A drone's canopy has an open slot near the nose, right over a battery. Rain that enters the slot must be caught and led out ahead of the electronics. Heights are over the deck; y is negative toward the nose.

- Slot collar: a 2 mm wall hanging from the canopy, lower edge at 21 mm. Its inside has corners at (±66, -356), (±110, -306) and (±77, -263), rounded 8 mm, and it widens upward by 3 degrees.
- Battery: top at 16 mm, straps at 17.2 mm, front end at y = -307.
- Way out for water: the gap between the deck's edge at y = -365 and the canopy's nose wall at y = -373.
- The part comes off together with the canopy.
- Only its own weight and some water load it.
- Quantity: 120 a year.

With 3.8 mm between the collar's edge and the battery straps, the tray has to be thin. I print it in PA12. A six-sided leaning rim with a sloping spout would need a costly mould for 120 pieces a year.

The floor is 1.5 mm thick and touches the collar's lower edge, which leaves 2.3 mm over the straps. A 6 mm rim follows the collar's lean outside it with 0.5 mm of play. That joint is glued with a thick two-part epoxy that fills the gap, so the tray lifts off with the canopy. A print some 220 mm wide needs this play: it can shrink 0.3% too far, about 0.33 mm a side. With only 0.1 mm of play, on a 3 degree lean the missing 0.23 mm would hold the tray about 4 mm low, on the straps; 0.5 mm still leaves 0.17 mm.

The spout starts at y = -314, just ahead of the battery, where there is room to go lower. It is 24 mm wide inside and falls 12 mm over 55 mm. Its open end at y = -369 lies over the gap between deck and nose wall, so water runs past the deck's edge.

CAD program (OpenSCAD, mm):

```openscad
// Slot tray. Glued under the slot's collar; z = 0 on the deck

$fn = 96;
eps = 0.01;

PLATE_T = 3;
BOX_H = 54;
DECK_Z = BOX_H / 2 + PLATE_T;
CANOPY_T = 2;
CANOPY_DRAFT = 3;
CANOPY_TOP = 110;
CANOPY_CORNER_R = 8;
SLOT = [[66, -356], [110, -306], [77, -263]];
SLOT_Z = 51;
SLOT_FLARE = 3;
// shuts the slot off from the packs and boards; the play allows for the print's shrinkage, and glue fills it
TRAY_T = 1.5;
TRAY_RIM = 6;
TRAY_PLAY = 0.5;
// drains the tray between the deck's edge and the nose's lip
SPOUT_W = 24;
SPOUT_Y = [-314, -369];
SPOUT_FALL = 12;
CUT_SIZE = 1000;

// A closed outline from its right half.
function both_sides(half) =
    concat(half, [for (i = [len(half) - 1 : -1 : 0]) [-half[i][0], half[i][1]]]);

// A profile of [y, z] points, extruded along x to both sides of the middle.
module section(points, width) {
    rotate([90, 0, 90])
        linear_extrude(height = width, center = true)
            polygon(points);
}

module rounded_outline(half, inset) {
    offset(r = CANOPY_CORNER_R - inset)
        offset(delta = -CANOPY_CORNER_R)
            polygon(both_sides(half));
}

// What the forward slot takes, with a wall round it, down to a height that counts, like SLOT_Z and CANOPY_TOP, from DECK_Z below the deck.
module slot_room(wall, bottom) {
    inset = -wall - SLOT_FLARE;
    hull() {
        translate([0, 0, CANOPY_TOP - DECK_Z])
            linear_extrude(height = eps)
                rounded_outline(SLOT, inset);
        translate([0, 0, bottom - DECK_Z])
            linear_extrude(height = eps)
                rounded_outline(SLOT, inset + (CANOPY_TOP - bottom) * tan(CANOPY_DRAFT));
    }
}

floor_z = SLOT_Z - DECK_Z;
start = SPOUT_Y[0];
end = SPOUT_Y[1];

module tray() {
    difference() {
        union() {
            intersection() {
                slot_room(CANOPY_T + TRAY_PLAY + TRAY_T, SLOT_Z - TRAY_T);
                translate([-CUT_SIZE / 2, -CUT_SIZE / 2, floor_z + TRAY_RIM - CUT_SIZE])
                    cube(CUT_SIZE);
            }
            section([
                [start, floor_z],
                [start, floor_z - TRAY_T],
                [end, floor_z - SPOUT_FALL - TRAY_T],
                [end, floor_z]
            ], SPOUT_W + 2 * TRAY_T);
        }
        slot_room(CANOPY_T + TRAY_PLAY, SLOT_Z);
        section([
            [start, floor_z + eps],
            [start, floor_z],
            [end, floor_z - SPOUT_FALL],
            [end - eps, floor_z - SPOUT_FALL],
            [end - eps, floor_z + eps]
        ], SPOUT_W);
    }
}

tray();
```
